Two small brackets inside a machine's leg carry the concealed pivots of its switchgear door, one under the door and one over it. Positions are from the pivot axis.
- The leg's side plate has its inner face 7.5 mm from the axis.
- The pivot is a shoulder screw with a 10 mm long M6 thread.
- The door weighs about 5 kg. It rides on the lower bracket on a nylon washer, 15 mm in diameter and 2 mm thick.
- The angles that carry the door's seal end 30 mm in front of the axis and are 23.5 mm deep inside. The bracket must close their open ends against wood dust, as far back as the door's hinged edge, 12 mm behind the axis. A foam pad, 3 mm thick and glued on each bracket round the pivot, fills the 2 mm gap that is left to the door.
- Shoving the open door pulls the lower pivot away from the side plate with about 500 N, some 3 mm above the bracket.
- 600 a year.

One plain block does both jobs, pivot and dust stop. It is laser cut from 6 mm S235, tapped, welded to the side plate and coated with the cabinet, its thread masked.

Its outline follows from what it closes: 23.5 mm deep, like the inside of the seal angles, and 42 mm long, from their ends to the door's hinged edge. The washer just fits on it, since its 7.5 mm radius equals the distance from axis to side plate.

The thickness is for the thread. M6 gets six full turns, so no nut is needed behind it, where a spanner would hardly reach.

The shove on the open door acts about 6 mm from the plate's mid-plane. At the tapped hole 36 mm of width remains, so bending is 500 × 6 / (36 × 6² / 6) = 14 MPa.

The hole goes right through and the block has no upper or lower face, so the same piece serves both ends of the door.

CAD program (build123d, mm):

```python
"""Hinge lug."""

from build123d import *

LEG_T = 2.5
DOOR_Y = 90
DOOR_W = 506
DOOR_FOLD = 22
PIVOT_IN = 10
PIVOT_BACK = 12
PIVOT_Y = DOOR_Y + DOOR_W - PIVOT_BACK
KEEPER_W = 40
KEEPER_BACK = 4
REBATE_L = 428
SEAL_GAP = 4
LUG_W = DOOR_FOLD + SEAL_GAP - LEG_T
LUG_T = 6
LUG_REACH = PIVOT_Y - (DOOR_Y - KEEPER_BACK + KEEPER_W + REBATE_L)
X, Y, Z = Vector(1, 0, 0), Vector(0, 1, 0), Vector(0, 0, 1)
CUT = Mode.SUBTRACT
STANDING = (Align.CENTER, Align.CENTER, Align.MIN)


def at(point, way=Z):
    """A place whose z axis points along way."""
    return Plane(origin=point, x_dir=Y if abs(Vector(way).X) > 0.9 else X, z_dir=way).location


def block(x0, x1, y0, y1, z0, z1, mode=Mode.ADD):
    with Locations(((x0 + x1) / 2, (y0 + y1) / 2, (z0 + z1) / 2)):
        Box(abs(x1 - x0), abs(y1 - y0), abs(z1 - z0), mode=mode)


def boss(d, points, way, length, mode=Mode.ADD):
    with Locations(*[at(p, way) for p in points]):
        Cylinder(d / 2, length, align=STANDING, mode=mode)


def drill(d, points, way, depth):
    boss(d, points, way, depth, CUT)


def tap_through(d, points, way, depth):
    """Tapped holes through a wall, at the thread's major diameter."""
    drill(d, points, way, depth)


def lug_outline(thickness):
    block(PIVOT_IN - LEG_T - LUG_W, PIVOT_IN - LEG_T, -LUG_REACH, PIVOT_BACK, 0, thickness)


with BuildPart() as p:
    lug_outline(LUG_T)
    tap_through(6, [(0, 0, 0)], Z, LUG_T)

result = p.part
```
